A robot's lower arm is driven from its right side. On the left, this piece supports shoulder and elbow and leads the cables past both. Datum: the shoulder axis in the arm's middle plane; y left, z up. The elbow axis is at z = 270.

- Bearings sit in the neighbours with outer faces at y = 52: bore 85, width 13 at the shoulder; bore 45, width 7 at the elbow. Their places vary by a few hundredths across and a few tenths along the axis.
- It bolts to the lower arm at y = 52, z = 114: four M5 threads at 62 x 36. The elbow's motor sits in the lower arm behind this face, and its two cables pass between the screws.
- A bracket that holds the cables is screwed on at y = 61: two M3 threads, at x = -22.6, z = 79.6 and x = -29.7, z = 83.4.
- A cable drum 67 mm across, ties included, passes through the shoulder bearing; a 13 mm bundle passes the elbow's.
- An M8 stop pin for the elbow stands inward at x = 20, z = 194.
- A cover closes the left side at y = 80. It is held at four M3 threads: x = ±40, z = 45 and x = ±23, z = 222.
- Load: 300 N at each bearing.
- 100 a year, no metal moulds.

Both bearings have cables through their middle, so the support carries them on hollow trunnions. The bores measure 75 and 35 mm at the trunnions' free ends and widen to 76.1 and 35.8 mm at the floor. They leave walls of at least 4.6 mm and clear the drum by at least 3.9 mm all round. Under 300 N the trunnions see less than 1 MPa; bearings and cables set their size.

The drives on the other side already locate the arm. A tight fit here would fight them, so each trunnion is 0.08 mm smaller than its bearing, with 0.5 mm free before the shoulder. The rings find their place and are bonded.

The body is a trough with 5 mm walls and a 7 mm floor, open to the left for core and cables. It is sand cast in A356 with 1.5° of draft and machined from both sides. Two extra M5 threads between the fixing holes let screws push the support off again for service.

The two lower cover bosses run out into the side walls. If they stood free, the core between boss and wall would be only 2.9 to 4.0 mm thick and 21 mm deep; sand that thin breaks or burns in, so metal fills the gap. The two bores and the window for the motor's cables have the 1.5° too and widen to the left, the way the core leaves its box.

CAD program (CadQuery, mm):

```python
"""Side support."""

import math
import cadquery as cq

LOWER_ARM = 270
STOCK, DRAFT, LEAD_IN = 2, 1.5, 0.5  # machining stock and draft of the castings, chamfer of the seats
PITCH = {3: 0.5, 4: 0.7, 5: 0.8, 6: 1, 8: 1.25, 10: 1.5}
CLEAR = {3: 3.4, 4: 4.5, 5: 5.5, 6: 6.6, 8: 9, 10: 11}
BEARINGS = {"6817": (85, 110, 13), "6809": (45, 58, 7), "6805": (25, 37, 7), "688": (8, 16, 5)}
BEARING_PLAY, BEARING_FLOAT = 0.08, 0.5  # a support bearing finds its own place on its trunnion, across and along the axis, and is bonded there
LINES = {**{f"power {k}": 5 if k < 3 else 4 for k in range(1, 7)}, **{f"encoder {k}": 3 for k in range(1, 7)}, "air": 4}  # diameters of the harness's cables and its tube
ELBOW_BELT = 156
LEFT_FACE = 52
BAND_END = (-12, 74)
BAND_HEADING = 62
BAND_SCREWS = [(10, 0), (18, 0)]
LINE_D = LINES["air"]
SHOULDER_R = 64
FLANK_R = 1100
LEFT_TOP_R = 41
CHEEK_WALL = 6
LEFT_IN = 54
LEFT_RIM = 80
CROSS = (79, 64)
CROSS_Z = LOWER_ARM - ELBOW_BELT
CROSS_SCREWS = (62, 36)
COVER_SCREWS = [(-40, 45), (40, 45), (-23, 222), (23, 222)]
ELBOW_STOP_AT = [(20, 194)]


def side_plane(y, at=(0, 0)):
    """A workplane across the Y axis at y, with its origin at (x, z)."""
    return cq.Workplane("XZ", origin=(at[0], y, at[1]))


def corners(w, h, at=(0, 0)):
    return [(at[0] + i * w / 2, at[1] + j * h / 2) for i, j in ((-1, -1), (1, -1), (1, 1), (-1, 1))]


def lean(height):
    return abs(height) * math.tan(math.radians(DRAFT))


def drafted(a, b, w, h, at=(0, 0), r=6):
    """A pad that narrows from a to b by the draft."""
    s = lean(b - a)
    wide = cq.Sketch().rect(w, h).vertices().fillet(r)
    narrow = cq.Sketch().rect(w - 2 * s, h - 2 * s).vertices().fillet(r - s)
    return side_plane(a, at).placeSketch(wide, narrow.moved(cq.Location(cq.Vector(0, 0, a - b)))).loft(ruled=True)


def boss(d, a, b, at=(0, 0)):
    """A round pad that narrows from a to b by the draft."""
    way = cq.Vector(0, math.copysign(1, b - a), 0)
    return cq.Workplane(obj=cq.Solid.makeCone(d / 2, d / 2 - lean(b - a), abs(b - a), cq.Vector(at[0], a, at[1]), way))


def bore(d, a, b, at):
    """Round tools from a up to b at each place."""
    return side_plane(b).pushPoints(at).circle(d / 2).extrude(b - a)


def cheek(top_r, y, inset=0):
    """The side view of the lower arm at y: a round at each axis, joined by hollow flanks."""
    d0, d1 = SHOULDER_R + FLANK_R, top_r + FLANK_R
    cz = (d0 ** 2 - d1 ** 2 + LOWER_ARM ** 2) / (2 * LOWER_ARM)
    low, top, flanks = cq.Vector(0, 0, 0), cq.Vector(0, LOWER_ARM, 0), []
    for side in (1, -1):
        c = cq.Vector(side * math.sqrt(d0 ** 2 - cz ** 2), cz, 0)
        flanks.append([c + (p - c).normalized() * (FLANK_R + inset) for p in (low, (low + top) * 0.5, top)])
    right, left = flanks
    return (
        side_plane(y)
        .moveTo(right[0].x, right[0].y)
        .threePointArc(right[1], right[2])
        .threePointArc((0, LOWER_ARM + top_r - inset), left[2])
        .threePointArc(left[1], left[0])
        .threePointArc((0, inset - SHOULDER_R), right[0])
        .close()
        .val()
    )


def cheek_slab(top_r, a, b, inset=0, edge=4):
    """A cheek's outline, drafted from a down to b, where its edge is rounded."""
    slab = cq.Solid.makeLoft([cheek(top_r, a, inset), cheek(top_r, b, inset + lean(b - a))], True)
    return cq.Workplane(obj=slab).faces("<Y").edges().fillet(edge)


AXIS_3, MOTOR_3 = (0, LOWER_ARM), (0, CROSS_Z)
JACK_HOLES = [(s * CROSS_SCREWS[0] / 2, CROSS_Z) for s in (-1, 1)]
TRUNNIONS, LEFT_FLOOR = [((0, 0), *BEARINGS["6817"]), (AXIS_3, *BEARINGS["6809"])], LEFT_IN + 7
BAND_TURN = math.radians(BAND_HEADING + 90)
BAND_POST = cq.Plane(
    origin=(BAND_END[0], LEFT_FLOOR, BAND_END[1]),
    xDir=(math.cos(BAND_TURN), 0, math.sin(BAND_TURN)),
    normal=(0, 1, 0),
)


def side_support_skin():
    skin = cheek_slab(LEFT_TOP_R, LEFT_RIM + STOCK, LEFT_IN)
    skin = skin.union(drafted(LEFT_IN + 1, LEFT_FACE - STOCK, CROSS[0] - 2, CROSS[1] - 5, MOTOR_3, r=9))
    for at, d, _, width in TRUNNIONS:
        skin = skin.union(boss(d + 6, LEFT_IN + 1, LEFT_FACE - width - STOCK + 1, at))
    return skin


def side_support_room():
    rim, floor = LEFT_RIM + STOCK, LEFT_FLOOR
    room = cheek_slab(LEFT_TOP_R, rim, floor, CHEEK_WALL - 1, 3)
    for at in COVER_SCREWS[2:]:
        room = room.cut(boss(12, floor - 1, rim + 1, at))
    height = rim - floor + 2
    for x, z in COVER_SCREWS[:2]:  # these bosses run out into the side wall: sand between them would be too thin
        room = room.cut(
            side_plane(floor - 1, (x + math.copysign(8, x), z))
            .slot2D(32, 16)
            .workplane(offset=-height)
            .slot2D(32 - 2 * lean(height), 16 - 2 * lean(height))
            .loft(ruled=True)
        )
    wider = 2 * lean(rim - LEFT_FACE)
    room = room.union(drafted(rim, LEFT_FACE - 16, 44 + wider, 42 + wider, MOTOR_3, r=8))  # window for the motor's cables, 44 x 42 at the joint
    for at, d, _, width in TRUNNIONS:
        end = LEFT_FACE - width + 1  # of the trunnion, where its bore is narrowest
        room = room.union(boss(d - 10 + 2 * lean(rim - end), rim, end - 15, at))
    return room


def make_side_support():
    support = side_support_skin().cut(side_support_room())
    support = support.cut(side_plane(LEFT_RIM).rect(1000, 1000).extrude(-500))
    support = support.cut(side_plane(LEFT_FACE, MOTOR_3).rect(90, 70).extrude(4))
    for at, d, _, width in TRUNNIONS:
        r, end, shoulder = (d - BEARING_PLAY) / 2, LEFT_FACE - width + 1, LEFT_FACE + BEARING_FLOAT
        support = support.cut(
            cq.Workplane("XY", origin=(at[0], 0, at[1]))
            .polyline([(0, end), (r - LEAD_IN, end), (r, end + LEAD_IN), (r, shoulder), (r + 6, shoulder), (r + 6, end - 5), (0, end - 5)])
            .close()
            .revolve(360, (0, 0, 0), (0, 1, 0))
        )
    thread_end = LEFT_RIM - 7
    return (
        support
        .cut(bore(CLEAR[5], LEFT_FACE, LEFT_FLOOR, corners(*CROSS_SCREWS, MOTOR_3)))
        .cut(bore(10, LEFT_IN + 6, LEFT_IN + 12, corners(*CROSS_SCREWS, MOTOR_3)))
        .cut(bore(5, LEFT_FACE, LEFT_IN + 8, JACK_HOLES))  # two of its screws, turned in here, lift it off again
        .cut(bore(CLEAR[8], LEFT_IN, LEFT_FLOOR, ELBOW_STOP_AT))
        .cut(cq.Workplane(BAND_POST).center(LINE_D / 2, 0).pushPoints(BAND_SCREWS).circle(3 / 2).extrude(LEFT_IN - LEFT_FLOOR))
        # blind M3 threads; the drill goes three pitches further
        .cut(bore(3, thread_end, LEFT_RIM, COVER_SCREWS))
        .cut(bore(3 - PITCH[3], thread_end - 3 * PITCH[3], LEFT_RIM, COVER_SCREWS))
    )


result = make_side_support()
```
